This end piece of an electric motor carries the front bearing and bolts the motor to a machine. Depths run back from the mounting face, positions from the axis, seen from the front.

- Machine: NEMA 34, 86 mm square, M6 cap screws from behind on a 69.6 mm square, pilot 73 x 1.6 mm.
- Stator: front face at 17.5, bore 50, outline a cross 86 mm over lands 59 wide. The bearing's seat must run true within 0.025 to whatever centres this piece in the bore, as the rotor's air gap is 0.1 and play in the fits and the bearing takes up to 0.05 more of it.
- Bearing: 40 mm outside, from 6.5 to 18.5; its outer ring must slide. A spring and shim fill the next 2.4 mm forward.
- Shaft: turning, 17 mm up to 1 mm behind the face, then 12.7 mm and out through it. Rotor begins at 20.5.
- Windings reach forward to 10, in an octagonal ring 53 to 79 across flats.
- Four M3 screws at (24.4, 38.5) and every 90 degrees, heads seated at 4.3, 1500 N each.
- Bearing load 385 N; torque 8.5 N m; indoors.
- 20,000 a year.

The fits need machining, but the hollow round the windings would waste much metal if cut from solid. At 20,000 a year a die casting in A380 pays, with 0.5 mm of stock on the turned faces.

A hub in the middle holds the bearing and ends in a 49.98 mm spigot that enters the stator by 1.5 mm. Pocket and spigot are cut in one chucking, which gives the 0.025. The pocket is 40.02 mm, so the ring slides, and its floor lies 4.1 mm behind the face for spring and shim. The shaft hole is 18 mm, 0.5 mm clear all round.

The flange is 10 mm thick at the bolts. Behind it the body steps in to the stator's cross, which leaves room for the cap-screw heads. An octagonal room, 40.3 mm from axis to flat, clears the windings and leaves a wall of about 2.5 mm at the joint. Notches 4.3 mm deep sink the M3 heads 1.9 mm below the face; each head presses with 1500 / 15.6 = 96 MPa.

CAD program (CadQuery, mm):

```python
"""Front bell. The mounting face is at z = 0 and the shaft points to +z, so depths behind the face are negative."""

import math
import cadquery as cq

FRAME = 86
LAND = 59
LAND_R = 3.5
RELIEF_R = 5
TIE_AT = (24.4, 38.5)  # one tie screw; the others follow every 90 degrees
TIE_HOLE = 3.4
OUTER_DRAFT = 1.3
INNER_DRAFT = 2.5
STOCK = 0.5  # left on cast faces that are machined
STACK_FRONT = -17.5
FLANGE_T = 10
FLANGE_R = 5
MOUNT_SQUARE = 69.6
MOUNT_HOLE = 6.5
MOUNT_SINK = 7.3
PILOT_D = 73
PILOT_H = 1.6
PILOT_EDGE = 0.3
DISH_D = 55
DISH_FLOOR_D = 52
DISH_FLOOR = 0
DISH_R = 1.5
SHAFT_HOLE = 18
NOTCH_W = 9
NOTCH_DEPTH = 4.3
BORE = 50
POLES = 8
ROTOR_FRONT = STACK_FRONT - 3  # 1.5 clear of the hub, and 1.2 at worst
FRONT_BEARING = (17, 40, 12, 24.4)  # 6203
FRONT_POCKET = FRONT_BEARING[1] + 0.02  # G7
SPIGOT_IN = 1.5  # how far the hub enters the stator
FRONT_HUB_END = STACK_FRONT - SPIGOT_IN
COLLAR_T = 2
FRONT_BEARING_Z = ROTOR_FRONT + COLLAR_T
WAVE_H = 1.9  # fitted; 3.55 free, which gives 70 N, and 50 to 90 N over the stack's scatter
SHIM = (28, 39.9, 0.5)  # DIN 988; keeps the wave spring off the aluminium
FRONT_POCKET_FLOOR = FRONT_BEARING_Z + FRONT_BEARING[2] + WAVE_H + SHIM[2]
CHAMFER = 0.5
ROOM = 40.3  # from the axis to the octagon's sides
ROOM_R = 3
CAST_R = 1.2
HUB_D = 51
SPIGOT_D = BORE - 0.02
SPIGOT_L = 1.8
SPIGOT_CLEAR = 60  # the tool's room round the spigot
FRONT_FLOOR = -5
POCKET_SHOULDER = 4  # carries the shim and spring
POCKET_RELIEF = 0.8
LIGHTENING_D = 5

TIE_X, TIE_Y = TIE_AT
TIES = [(TIE_X, TIE_Y), (-TIE_Y, TIE_X), (-TIE_X, -TIE_Y), (TIE_Y, -TIE_X)]
LIGHTENINGS = [(x, -y) for x, y in TIES]


def lean(height, draft):
    """How far a wall with this draft moves over its height."""
    return abs(height) * math.tan(math.radians(draft))


def body_section():
    """The cross-shaped section, with corners relieved for the mounting bolts."""
    inner = cq.selectors.BoxSelector((-LAND / 2 - 1, -LAND / 2 - 1, -1), (LAND / 2 + 1, LAND / 2 + 1, 1))
    return (
        cq.Sketch()
        .rect(FRAME, LAND)
        .rect(LAND, FRAME)
        .clean()
        .vertices(">X or <X or >Y or <Y")
        .fillet(LAND_R)
        .reset()
        .vertices(inner)
        .fillet(RELIEF_R)
        .reset()
    )


def drafted(outline, z, length, draft):
    """The outline at z, extruded by the signed length, and narrowing by the draft."""
    prism = cq.Workplane("XY").placeSketch(outline).extrude(abs(length), taper=draft)
    if length < 0:
        prism = prism.mirror("XY")
    return prism.translate((0, 0, z))


def spun(profile):
    """A solid of revolution from (diameter, z) points."""
    return (
        cq.Workplane("XZ")
        .polyline([(d / 2, z) for d, z in profile])
        .close()
        .revolve(360, (0, 0, 0), (0, 1, 0))
    )


def taper_pin(d, z, length, draft=INNER_DRAFT):
    """A cone that is d across at z and narrows over the signed length."""
    return spun([(0, z), (d, z), (d - 2 * lean(length, draft), z + length), (0, z + length)])


def bell_room():
    """The octagonal room for the end turns, round the bearing hub."""
    mouth = STACK_FRONT - STOCK
    octagon = (
        cq.Sketch()
        .regularPolygon(ROOM / math.cos(math.pi / POLES), POLES, 180 / POLES)
        .vertices()
        .fillet(ROOM_R)
        .reset()
    )
    return (
        drafted(octagon, mouth, FRONT_FLOOR - mouth, INNER_DRAFT)
        .cut(taper_pin(HUB_D, FRONT_HUB_END, FRONT_FLOOR - FRONT_HUB_END, -INNER_DRAFT))
        .faces(">Z")
        .edges()
        .fillet(CAST_R)
    )


def pocket_core(d, hub_end, floor, hole, through):
    """The cored bearing pocket and shaft hole, with stock for boring."""
    mouth, stop, hole = d - 2 * STOCK, floor - STOCK, hole - 2 * STOCK
    foot = mouth - 2 * lean(stop - hub_end, INNER_DRAFT)
    relief, bottom = d - 2 * POCKET_SHOULDER, floor + POCKET_RELIEF
    return spun([(0, hub_end), (mouth, hub_end), (foot, stop - CAST_R), (foot - 2 * CAST_R, stop), (relief, stop), (relief - 2 * CAST_R, bottom),
                 (hole, bottom), (hole - 2 * lean(through - bottom, 4), through), (0, through)])


def pocket_cut(d, hub_end, floor, hole, through):
    """The bearing pocket as bored, with a lead-in, and the shaft hole."""
    return spun([(0, hub_end), (d + 2 * CHAMFER, hub_end), (d, hub_end + CHAMFER), (d, floor), (hole, floor), (hole, through), (0, through)])


def spigot_cut(joint):
    """What the lathe takes from the bell's joint face and spigot."""
    end, root = joint - SPIGOT_IN, joint + SPIGOT_L - SPIGOT_IN
    return spun([(0, end), (SPIGOT_D - 2 * CHAMFER, end), (SPIGOT_D, end + CHAMFER), (SPIGOT_D, root), (SPIGOT_CLEAR, root),
                 (SPIGOT_CLEAR, joint), (2 * FRAME, joint), (2 * FRAME, end - 1), (0, end - 1)])


def front_bell_casting():
    flange = cq.Sketch().rect(FRAME, FRAME).vertices().fillet(FLANGE_R).reset()
    casting = (
        drafted(flange, -FLANGE_T, FLANGE_T + STOCK, OUTER_DRAFT)
        .union(drafted(body_section(), -FLANGE_T, STACK_FRONT - STOCK + FLANGE_T, OUTER_DRAFT))
        .union(taper_pin(PILOT_D + 2 * STOCK, STOCK, PILOT_H - STOCK, 5))
        .union(taper_pin(HUB_D, FRONT_HUB_END, SPIGOT_L, -INNER_DRAFT))
        .cut(spun([(0, DISH_FLOOR), (DISH_FLOOR_D, DISH_FLOOR), (DISH_D, PILOT_H), (0, PILOT_H)]))
    )
    casting = (
        casting.edges("%CIRCLE")
        .filter(lambda edge: DISH_FLOOR_D / 2 - 0.01 < edge.radius() < DISH_D / 2 + 0.01)
        .fillet(DISH_R)
    )

    # What the moving die half forms inside the front bell
    casting = casting.cut(bell_room())
    casting = casting.cut(pocket_core(FRONT_POCKET, FRONT_HUB_END, FRONT_POCKET_FLOOR, SHAFT_HOLE, DISH_FLOOR))
    lightening = taper_pin(LIGHTENING_D, STACK_FRONT - STOCK, FRONT_FLOOR - STACK_FRONT + STOCK, 3)
    for x, y in LIGHTENINGS:
        casting = casting.cut(lightening.translate((x, y, 0)))

    notch = drafted(cq.Sketch().slot(NOTCH_W, NOTCH_W, 90), STOCK, -NOTCH_DEPTH - STOCK, INNER_DRAFT)
    notch = notch.translate((TIE_AT[0], TIE_AT[1] + NOTCH_W / 2, 0))
    for k in range(4):
        casting = casting.cut(notch.rotate((0, 0, 0), (0, 0, 1), 90 * k))
    return casting


bell = (
    front_bell_casting()
    .cut(spigot_cut(STACK_FRONT))
    .cut(pocket_cut(FRONT_POCKET, FRONT_HUB_END, FRONT_POCKET_FLOOR, SHAFT_HOLE, DISH_FLOOR))
    .cut(taper_pin(SHAFT_HOLE + 2 * CHAMFER, DISH_FLOOR, -2 * CHAMFER, 45))
    .cut(spun([(PILOT_D, 0), (2 * FRAME, 0), (2 * FRAME, PILOT_H), (PILOT_D - 2 * PILOT_EDGE, PILOT_H), (PILOT_D, PILOT_H - PILOT_EDGE)]))
    .copyWorkplane(cq.Workplane("XY"))
    .rarray(MOUNT_SQUARE, MOUNT_SQUARE, 2, 2)
    .cskHole(MOUNT_HOLE, MOUNT_SINK, 90, depth=2 * FLANGE_T)
    .copyWorkplane(cq.Workplane("XY"))
    .pushPoints(TIES)
    .hole(TIE_HOLE)
)

result = bell
```
